Children will open this door after every flight, by thumbnail and without tools, at under about 6 N. It closes the battery bay under a toy drone; 200,000 a year.

Datum: the hinge axis, along x, in the belly's outer face; y runs rearward, z up. The belly is 0.9 mm thick. The mouth is 27 wide, begins at y = −1.35 and ends at y = 52.5. Behind it, a notch 10.6 wide ends at y = 57.7, and its edge may serve as a catch; there is 12 mm of height above it. The hinge troughs are 2.4 mm wide and end at x = ±15.6; another part closes them from above.

The battery, 25 wide, hangs 3 mm above the outer face, pressed by a foam pad 16 × 24 × 3 stuck on the door. It warms in use and wants air. Open, the door must lie flat on the belly, past a switch knob at y = −7 that stands 0.9 proud, is 1.6 square and slides 2 mm along x. The belly ends at the nose, no further forward than y = −22.5.

Hinge, panel and latch can be one ABS moulding, with nothing to lose or assemble. The panel is 0.9 mm thick and 26.5 wide, 0.25 mm clear on each side. Its 2.2 mm pins lie on the outer face, so the door folds through 180° flat onto the belly. A small slot there clears the switch knob at both ends of its travel.

The latch is a hairpin, 10 mm wide with legs 1.3 mm thick. Folding the spring back on itself gives it length within the low bay. Its barb catches 0.9 mm behind the notch's edge, and a tab below takes the thumbnail. I estimate 4 N to free it, to be tested.

So thin a panel would bow under the foam. Long ribs 1.8 mm high run just under the battery's edges, with short ones next to the pad. A lip under the rear edge leads the latch's load out to the long ribs; with the door open, it lies well ahead of the nose and so clears the belly. Three slots let air in.

The part in build123d (millimetres):

```python
"""Battery door. Ribbed, vented battery door with a hairpin latch and two captive pins; it folds flat on the belly, where its slot clears the switch's knob.
Here y runs forward, and the hinge axis lies at y = 28, z = -14."""

import math
from build123d import *

WALL = 0.9
DRAFT = 1
LEAD_IN = 0.3
BELLY_Z = -14
FLOOR_Z = BELLY_Z + WALL
BAY_W = 27
HINGE_Y = 28
HINGE_Z = BELLY_Z
DOOR_GAP = 0.25
PIN_D = 2.2
PIN_END = 15.4
DOOR_W, DOOR_REAR, DOOR_RIB_H = BAY_W - 2 * DOOR_GAP, -24.3, 1.8
DOOR_RIB_X, DOOR_SHORT_RIB_X, DOOR_SHORT_RIB_L, DOOR_LIP_T = 11.6, 9.3, 28, 1
LATCH_W = 10
LATCH_T = 1.3
LATCH_GAP = 1.6
LATCH_Z = -4.2
LATCH_CATCH = 0.9
LATCH_TAB = 1.6
LATCH_CLEAR = 1.2  # the belly's edge stands back from the latch, so that the hairpin's crown swings past it
LATCH_Y, LATCH_BARB = DOOR_REAR - 2 * LATCH_T - LATCH_GAP, LATCH_CLEAR + LATCH_CATCH
BARB_Z = FLOOR_Z + 0.8  # the middle of the barb's tip, which dips as the hairpin closes and must still pass over the edge
DOOR_VENTS, DOOR_VENT_Y, DOOR_VENT_W, DOOR_VENT_PITCH = 3, -16, 1.8, 3.5
PAD_W = 16
SWITCH_Y = 35
SWITCH_TRAVEL = 2


def tan(degrees):
    return math.tan(math.radians(degrees))


def drafted(face, z0, z1, draft=DRAFT):
    """The outline at its true size at z0, widening toward z1."""
    solid = Solid.extrude(Pos(0, 0, z0) * face, (0, 0, z1 - z0))
    sides = [f for f in solid.faces() if abs(f.normal_at().Z) < 0.5]
    return solid.draft(sides, Plane((0, 0, z0), z_dir=(0, 0, z0 - z1)), draft) if draft else solid


def rib(length, width, z0, z1, draft=DRAFT, mode=Mode.ADD):
    """A rib or slot, at its true size at z0, that widens toward z1."""
    add(drafted(Face.make_rect(length, width), z0, z1, draft), mode=mode)


def latch_gap():
    """The room between the latch's two legs, in the plane x = 0."""
    middle, lean = DOOR_REAR - LATCH_T - LATCH_GAP / 2, 0.15
    with BuildSketch() as gap:
        with Locations((middle, LATCH_Z)):
            Circle(LATCH_GAP / 2)
        Polygon(*[(middle + side * (LATCH_GAP / 2 + lean * low), LATCH_Z - 13 * low) for side, low in ((-1, 1), (1, 1), (1, 0), (-1, 0))], align=None)
    return gap.sketch


def latch():
    """A hairpin spring with a barb that catches 0.9 deep inside the belly, and a tab for the thumbnail; an estimated 4 N frees it."""
    lean, tab = 0.12, BELLY_Z - LATCH_TAB
    with BuildPart() as spring:
        with BuildSketch(Plane.YZ):
            with Locations((DOOR_REAR - LATCH_T - LATCH_GAP / 2, LATCH_Z)):
                Circle(LATCH_GAP / 2 + LATCH_T)
            Polygon((LATCH_Y - lean, tab), (LATCH_Y + LATCH_T + 0.4, tab), (DOOR_REAR - LATCH_T - 0.4, BELLY_Z), (DOOR_REAR + lean, BELLY_Z), (DOOR_REAR, LATCH_Z), (LATCH_Y, LATCH_Z),
                    (LATCH_Y - 0.05, BARB_Z + 3.8), (LATCH_Y - LATCH_BARB, BARB_Z + 0.3), (LATCH_Y - LATCH_BARB, BARB_Z - 0.3), (LATCH_Y - lean, FLOOR_Z - 0.6), align=None)
            add(latch_gap(), mode=Mode.SUBTRACT)
        extrude(amount=LATCH_W / 2, both=True)
        for side in (1, -1):
            split(bisect_by=Plane((side * LATCH_W / 2, 0, FLOOR_Z), z_dir=(side, 0, tan(DRAFT))), keep=Keep.BOTTOM)
    return spring.part


with BuildPart() as door:
    with Locations((0, HINGE_Y, HINGE_Z)):
        Cylinder(PIN_D / 2, 2 * PIN_END, rotation=(0, 90, 0))
    chamfer(door.edges().filter_by(GeomType.CIRCLE), LEAD_IN)
    with Locations((0, DOOR_REAR, BELLY_Z)):
        Box(DOOR_W, HINGE_Y - DOOR_REAR, WALL, align=(Align.CENTER, Align.MIN, Align.MIN))
    for x, length in ((DOOR_RIB_X, HINGE_Y - DOOR_REAR - 2), (DOOR_SHORT_RIB_X, DOOR_SHORT_RIB_L)):
        with Locations((0, HINGE_Y - length / 2)), GridLocations(2 * x, 0, 2, 1):
            rib(WALL - 0.1, length, FLOOR_Z + DOOR_RIB_H, FLOOR_Z - 0.3, 2)
    with Locations((0, DOOR_REAR + DOOR_LIP_T / 2)):  # a lip under the rear edge leads the latch's load out to the long ribs
        rib(DOOR_W, DOOR_LIP_T, BELLY_Z, BELLY_Z - DOOR_RIB_H, -DRAFT)
    with BuildSketch(Plane.XY.offset(BELLY_Z)):
        with Locations((0, 2 * HINGE_Y - SWITCH_Y)):
            RectangleRounded(SWITCH_TRAVEL + 3.2, 2.8, 0.6)
        with Locations((0, DOOR_VENT_Y)), GridLocations(0, DOOR_VENT_PITCH, 1, DOOR_VENTS):
            SlotOverall(PAD_W, DOOR_VENT_W)
    extrude(amount=WALL, mode=Mode.SUBTRACT)
    add(latch())

result = door.part
```
